- The front end of a greenhouse trolley's chassis: it closes the corners and carries what is bolted there. 60 a year.
- Datum: x from the middle, y back from the plate's face, z above the floor.
- Chassis wall behind the plate: M8 at x = ±130, z = 90 and 195.
- Side covers: they rest at z = 224. Their skirts start at y = 132, with inner faces at x = ±386.5, and take M5 at y = 155, z = 95 and 190.
- Rubber corner buffers, inside radius 28: M5 at 94.5 from the corner on both faces, z = 83 and 139.
- Equipment brackets: M6 at x = ±292 and ±337, z = 210, and ±337, z = 181. They carry about 15 kg, centred 180 ahead.
- Welded inside: cover shelves and sensor tabs.
- Ground clearance: 60. Spray and knocks.

One U-shaped plate can serve both corners and the face between them, so I bend it from a single 3 mm S235 blank. It is 773 wide and 164 high, from z = 60 to 224, with legs running back 175 to reach under the covers' skirts. S235 bends and welds easily, and the two bends stiffen the plate against the brackets' pull of 150 N x 0.18 m = 27 N m. Bare, it would rust in the spray, so it is painted once the shelves and tabs are welded in.

The corners are bent to 25 inside and 28 outside, to suit the buffers and to slide past plants.

Most screws here go into places no spanner reaches once the covers are on. So the M5 and M6 positions are holes of 6.4 and 8.7 for clinch nuts, and only the four M8 holes are plain, 9 mm.

From y = 127 the legs' upper edge drops 3 mm to clear the bend of the side cover. Behind y = 145 it drops 18.

CAD program (CadQuery, mm):

```python
"""Front plate."""

import cadquery as cq

CLEAR = {3: 3.4, 4: 4.5, 5: 5.5, 6: 6.6, 8: 9, 10: 11, 12: 13.5}  # clearance holes, ISO 273 medium
CLINCH_HOLE = {4: 5.4, 5: 6.4, 6: 8.7}
SHEET = 3
THROUGH = 2500
BELLY, WING_SEAT, SIDE = 60, 224, 386.5
CORNER_R, END_LEG, END_GRIP = 25, 175, (145, 16)
END_BOLTS = [(x, z) for x in (-130, 130) for z in (90, 195)]
SKIRT_START, SKIRT_SCREW_IN, SKIRT_SCREWS_Z = 132, 155, (95, 190)
BUFFER_SCREWS_Z = (83, 139)
BUFFER_SCREW_IN = 94.5
GUSSET_SCREWS = [(292, 210), (337, 210), (337, 181)]


def both_sides(spots):
    return [(side * u, v) for side in (-1, 1) for u, v in spots]


def notch(y, z):
    """A block right across the plate, from y[0] to y[1] and z[0] to z[1]."""
    return cq.Workplane("XY", origin=(0, y[0], z[0])).box(
        THROUGH, y[1] - y[0], z[1] - z[0], centered=(True, False, False)
    )


def drills(plane, d, spots):
    return cq.Workplane(plane).pushPoints(spots).circle(d / 2).extrude(THROUGH, both=True)


END_FACE_NUTS = both_sides([(SIDE - BUFFER_SCREW_IN, z) for z in BUFFER_SCREWS_Z])
END_LEG_NUTS = [(BUFFER_SCREW_IN, z) for z in BUFFER_SCREWS_Z] + [(SKIRT_SCREW_IN, z) for z in SKIRT_SCREWS_Z]


def end_plate():
    """The U round one end of the chassis; its face is y = 0."""
    bend = CORNER_R + SHEET
    inside = SIDE - SHEET
    plate = (
        cq.Workplane("XY", origin=(0, 0, BELLY))
        .moveTo(-SIDE, END_LEG)
        .lineTo(-SIDE, bend)
        .tangentArcPoint((-SIDE + bend, 0), relative=False)
        .lineTo(SIDE - bend, 0)
        .tangentArcPoint((SIDE, bend), relative=False)
        .lineTo(SIDE, END_LEG)
        .lineTo(inside, END_LEG)
        .lineTo(inside, bend)
        .tangentArcPoint((SIDE - bend, SHEET), relative=False)
        .lineTo(-SIDE + bend, SHEET)
        .tangentArcPoint((-inside, bend), relative=False)
        .lineTo(-inside, END_LEG)
        .close()
        .extrude(WING_SEAT - BELLY)
    )
    return (
        plate
        .cut(notch((SKIRT_START - 5, END_LEG + 1), (WING_SEAT - SHEET, WING_SEAT + 1)))  # clears the side cover's bend
        .cut(
            notch((END_GRIP[0], END_LEG + 1), (WING_SEAT - END_GRIP[1] - 2, WING_SEAT + 1)).edges("|X").fillet(2)
        )  # lower still behind the side cover's skirt
        .cut(drills("XZ", CLEAR[8], END_BOLTS))
        .cut(drills("XZ", CLINCH_HOLE[5], END_FACE_NUTS))
        .cut(drills("YZ", CLINCH_HOLE[5], END_LEG_NUTS))
    )


def make_front_plate():
    return end_plate().cut(drills("XZ", CLINCH_HOLE[6], both_sides(GUSSET_SCREWS)))


result = make_front_plate()
```
